Design the tread for the drive wheels of an indoor warehouse robot that runs at up to 1.75 m/s on dry, smooth concrete and often turns on the spot. It sits on an aluminium rim with a plain seat 144 mm in diameter and 55 mm long, starts flush with the rim's inner face, and must bring the wheel to 160 mm, turning inside a cover's arch of 172 mm. Each normally carries 200 N and passes 100 N of drive or braking, with 470 N at worst. We need 2,000 a year.

Rim and wheel diameter fix a ring 8 mm thick; material, width and edges are open. Passing 100 N under a 200 N load takes a friction of 0.5, which a polyurethane tread should give on dry concrete. I choose TPU, because it can be injection-moulded as a plain ring and then bonded to the rim.

The ring is 48 mm wide, which leaves 7 mm of the seat bare at the outer side. Both outer edges are rounded by 5 mm, so turning on the spot doesn't drag a sharp corner. That leaves 38 mm of flat tread, or 12 N per millimetre at the worst load.

The mould parts at mid-width, so both rounded edges draw freely. The bore is smooth, for the full bonding area.

The model, in CadQuery:

```python
"""Tyre. z runs outward along the axle from the robot's middle; the rim's inner face is at z = 205."""

import cadquery as cq

WHEEL_D = 160
TYRE = (205, 253)
TYRE_SEAT = 144

tyre = (
    cq.Workplane("XY", origin=(0, 0, TYRE[0]))
    .circle(WHEEL_D / 2)
    .extrude(TYRE[1] - TYRE[0])
    .edges("%CIRCLE")
    .fillet(5)
    .faces(">Z")
    .workplane(origin=(0, 0, TYRE[1]))
    .hole(TYRE_SEAT)
)

result = tyre
```
